Two iron-cored reactors of about 21 kg each stand side by side on a shelf that one fitter slides off a lift table into a cabinet from the front, already loaded. Positions count from the shelf's middle, x across and y to the rear. Each reactor has four M8 bolts, at 170 x 126 mm, centred at x ±125. The side walls' faces stand at x ±258. Ledges 2 mm thick reach inward from them to x ±232; they start at y -95 and run on past the rear, with holes for 5.5 mm tapping screws at x ±243, y ±85. After fitting, only the front can be reached. Four discharge resistors may hang underneath, at x ±90 and ±160, with tapping screws at y ±84. Power wires run up the front and need ties, and cooling air rises from below. Each cabinet has two shelves, 300 a year.

The load is about 420 N over a span of some 490 mm, so a plain sheet would sag. I fold 2 mm galvanised sheet into a tray, 504 x 200 mm, with 25 mm lips at front and rear. The weakest section lies in the middle, through the air slots, and sees about 40 MPa.

Screws at the rear are out of reach. So the rear lip is notched 5.5 mm deep at both ends: the ledges pass through the notches, and the lip's ends hook under them with 1.5 mm of play. Two screws in front then hold the shelf. Their holes are slots that allow 4 mm across, and the front lip stops just ahead of the ledges' ends.

The shelf passes the side walls with 6 mm to spare on each side. Eight 9 mm holes take the reactors' bolts, eight 4.4 mm holes the resistors' screws. Six slots of 12 x 36 mm let air up between the reactors, and pairs of 6 mm holes in the front lip take cable ties.

The model, in CadQuery:

```python
"""Reactor shelf. The ends of its rear lip hook under the ledges, so that it needs screws only in front."""

import cadquery as cq

SHEET = 2  # frame, door, panels, plinth, rails, shelves
SETTING = 4  # travel in the slots of what is set at assembly
CLEAR = {3: 3.4, 4: 4.5, 5: 5.5, 6: 6.6, 8: 9, 10: 11, 12: 13.5}
PILOT, PASS = 4.4, 6  # for the 5.5 tapping screws of the racks
WIDTH = 600
POST = 40  # section of the uprights and rim of the pans
RAIL_X = WIDTH / 2 - POST  # the uprights' inner faces
RAIL_FACE, RACK_W = RAIL_X - SHEET, 504  # shelves and plates pass 6 clear of the rails, and are screwed from the door
LEDGE_W = 26
LEDGE_PLAY = 1.5
SHELF_D = 200
SHELF_LIP = 25
SHELF_SCREW = (243, 85)
SHELF_TIE_X, SHELF_TIE_Z, TIE_HOLES = (14, 187.5, 238), 15, 14  # pairs of holes in the shelves' lips
STEP_PITCH = 125
BLEEDER_X = (-160, -90, 90, 160)
BLEEDER_SCREW = 84
FOOT_BOLT = (85, 63)
REACTOR_X = (-STEP_PITCH, STEP_PITCH)


def span(size, middle=0):
    return middle - size / 2, middle + size / 2


def corners(x, y):
    return [(i * x, j * y) for i in (-1, 1) for j in (-1, 1)]


SHELF_SCREWS = [corners(*SHELF_SCREW)[:3], *[corners(*SHELF_SCREW)[::2]] * 2]  # the first set is for another shelf, under the capacitors; this one has two screws, both in front
screws = SHELF_SCREWS[1]
notch = 2 * SHEET + LEDGE_PLAY
notch_x = RAIL_FACE - LEDGE_W - SETTING
d = CLEAR[8]
holes = [(at + x, y) for at in REACTOR_X for x, y in corners(*FOOT_BOLT)]
pilots = [(x, y) for x in BLEEDER_X for y in span(2 * BLEEDER_SCREW)]
vents = [(x, y) for x in (-12, 12) for y in (-50, 0, 50)]
ties = [(x, -SHELF_TIE_Z) for at in SHELF_TIE_X for s in (-1, 1) for x in span(TIE_HOLES, s * at)]

# sheet with its front and rear edges folded down
inside = (
    cq.Workplane("XY", origin=(0, 0, -SHELF_LIP))
    .box(RACK_W, SHELF_D - 2 * SHEET, SHELF_LIP - SHEET, centered=(True, True, False))
    .edges("|X and >Z")
    .fillet(SHEET)
)
part = (
    cq.Workplane("XY", origin=(0, 0, -SHELF_LIP))
    .box(RACK_W, SHELF_D, SHELF_LIP, centered=(True, True, False))
    .edges("|X and >Z")
    .fillet(2 * SHEET)
    .cut(inside)
)

# for cable ties
part = (
    part.faces("<Y")
    .workplane(origin=(0, -SHELF_D / 2, 0))
    .pushPoints(ties)
    .hole(PASS, SHEET)
)

# ends of the rear lip
part = part.cut(
    cq.Workplane("XY")
    .pushPoints([(s * (RACK_W / 2 + notch_x) / 2, SHELF_D / 2 - SHEET) for s in (-1, 1)])
    .rect(RACK_W / 2 - notch_x, 2 * SHEET)
    .extrude(-notch)
)

part = (
    part.faces(">Z")
    .workplane(origin=(0, 0, 0))
    .pushPoints(screws)
    .slot2D(SETTING + PASS, PASS)
    .cutBlind(-SHEET)
    .pushPoints(holes)
    .hole(d, SHEET)
    .pushPoints(pilots)
    .hole(PILOT, SHEET)
)

part = part.cut(
    cq.Workplane("XY")
    .pushPoints(vents)
    .rect(12, 36)
    .extrude(-SHEET)
    .edges("|Z")
    .fillet(5)
)

result = part
```
